A small servo motor sits outside a 10 mm aluminium wall and slides 4 mm to tension its belt. This part takes its four M5 screws on the inside and slides along.
- Datum: the motor's mounting face, on its axis. The wall fills z = 0 to 10.
- Screws on a 75 mm circle at 45°, through slots 5.5 mm wide. Their tips end at z = 17.
- The wall's central opening is 61 mm wide and 65 mm long.
- The motor goes in with its pulley on. The pulley's largest diameter is 48 mm, and it turns from z = 12 on.
- The belt runs from z = 17.5.
- Belt pull on the motor: up to 300 N.
- Two per robot, 800 a year.

Loose nuts can't be held inside a belt housing, so one plate carries all four threads. Steel S235, 5 mm thick, gives M5 a full diameter of thread and ends at z = 15, 2.5 mm short of the belt. Holding 300 N by friction at 0.15 takes 2 kN of clamping, or 500 N a screw, far less than these threads bear.

The central hole is 52 mm. The 48 mm pulley passes through it during fitting and then turns in it with 2 mm to spare. The plate is 66 mm square, so its corners reach well past the wall's opening and bear on both sides of the screw slots. The threads lie 6.5 mm from its edges.

The outline and hole are cut by laser and the threads are tapped afterwards. Nothing needs bending.

CAD program (build123d, mm):

```python
"""Nut plate, drawn from z = 0 to 5. Measured from the motor's mounting face it fills z = 10 to 15."""

from collections import namedtuple
from build123d import *

HERE = Location()
STOCK = 3
STANDS = (Align.CENTER, Align.CENTER, Align.MIN)


def spin(angle):
    return Rot(0, 0, angle)


def ring(at, circle, count, start=0):
    """Evenly spaced places on a pitch circle."""
    return [at * spin(start + 360 * k / count) * Pos(circle / 2, 0, 0) for k in range(count)]


Motor = namedtuple("Motor", "side length spigot circle m flange_t shaft shaft_l key power_z signal_z")
WRIST_MOTOR = Motor(72, 185, 60, 75, 5, 8, 14, 27.5, 5, 100, 160)


def motor_ring(at, motor):
    return ring(at, motor.circle, 4, 45)


NUT_PLATE, NUT_PLATE_T, NUT_PLATE_BORE = 66, 5, 52


def faced(places, d, height=STOCK + 2):
    with Locations(*places):
        Cylinder(d / 2, height, align=STANDS, mode=Mode.SUBTRACT)


def nut_plate_outline():
    with BuildSketch() as sketch:
        RectangleRounded(NUT_PLATE, NUT_PLATE, 5)
        Circle(NUT_PLATE_BORE / 2, mode=Mode.SUBTRACT)
    return sketch.sketch


with BuildPart() as plate:
    extrude(nut_plate_outline(), NUT_PLATE_T)
    faced(motor_ring(HERE, WRIST_MOTOR), 5)

result = plate.part
```
